- Holds a compact keyboard, 176 x 300 mm and 11 mm high, for an operator who stands.
- It is mounted sloping 20° down toward the operator; the keyboard must not slide off.
- Datum: centre of the underside, x away from the operator, y along the keyboard.
- A swivel arm's plate, 116 mm square and 4 mm thick, bolts to the underside with four M4x8 screws on a 100 mm square.
- A support bracket, also 4 mm thick, takes two M4x8 screws at x = -43.7, y = 94 and 120.
- Nothing may stick up under the keyboard, which stands on 1 mm feet.
- A leaning hand puts 100 N on either end.
- Workshop air with oil mist; 50 a year.

One sheet with one bend does the job: 5052-H32 aluminium, laser cut, bent, drilled and tapped. The alloy bends without cracking at an inner radius of one thickness.

The sheet is 4 mm thick because the threads are in it. An M4x8 screw passes 4 mm of plate and then fills 4 mm of thread, ending flush under the keyboard, so no nuts are needed. It is also stiff enough: 100 N at the free end, 105 mm beyond the arm's screws, bends it about 0.5 mm at 20 MPa.

The tray measures 200 x 310 mm, a little more than the keyboard. Its front edge turns up into a lip, 15 mm above the surface, which stops an 11 mm keyboard on the slope. The rear corners and the lip's ends are rounded to 8 mm, since hands and sleeves pass there.

The part in CadQuery (millimetres):

```python
"""Keyboard tray."""

import math
import cadquery as cq

KEY_TRAY, KEY_AT, KEY_TILT, KEY_SHEET, KEY_LIP, KEY_CORNER = (200, 310), (-228, 545, 1021), 20, 4, 19, 8
KEY_BRACKET_AT, KEY_BRACKET_TAB = (-285, 652), 26


def corners(x, y):
    return [(a * x, b * y) for a, b in ((1, 1), (-1, 1), (-1, -1), (1, -1))]


def keyboard_tray_holes():
    reach = KEY_BRACKET_TAB - 9
    x = (KEY_BRACKET_AT[0] - KEY_AT[0]) / math.cos(math.radians(KEY_TILT)) + reach  # along the tilted tray
    bracket = [(x, KEY_BRACKET_AT[1] - KEY_AT[1] + y) for y in (13, -13)]
    return corners(50, 50) + bracket  # VESA 100


def bent_section(depth, lip, thickness):
    """Sheet with a lip, with an inner radius of one thickness."""
    back, bend = -depth / 2, 2 * thickness
    return (
        cq.Workplane("XZ")
        .moveTo(back, lip)
        .lineTo(back, bend)
        .tangentArcPoint((back + bend, 0), relative=False)
        .lineTo(depth / 2, 0)
        .lineTo(depth / 2, thickness)
        .lineTo(back + bend, thickness)
        .tangentArcPoint((back + thickness, bend), relative=False)
        .lineTo(back + thickness, lip)
        .close()
    )


depth, width = KEY_TRAY
tray = (
    bent_section(depth, KEY_LIP, KEY_SHEET)
    .extrude(width / 2, both=True)
    .edges("(|Z and >X) or (|X and >Z)")
    .fillet(KEY_CORNER)
)
holes = cq.Workplane("XY").pushPoints(keyboard_tray_holes()).circle(4 / 2).extrude(KEY_SHEET)

result = tray.cut(holes)
```
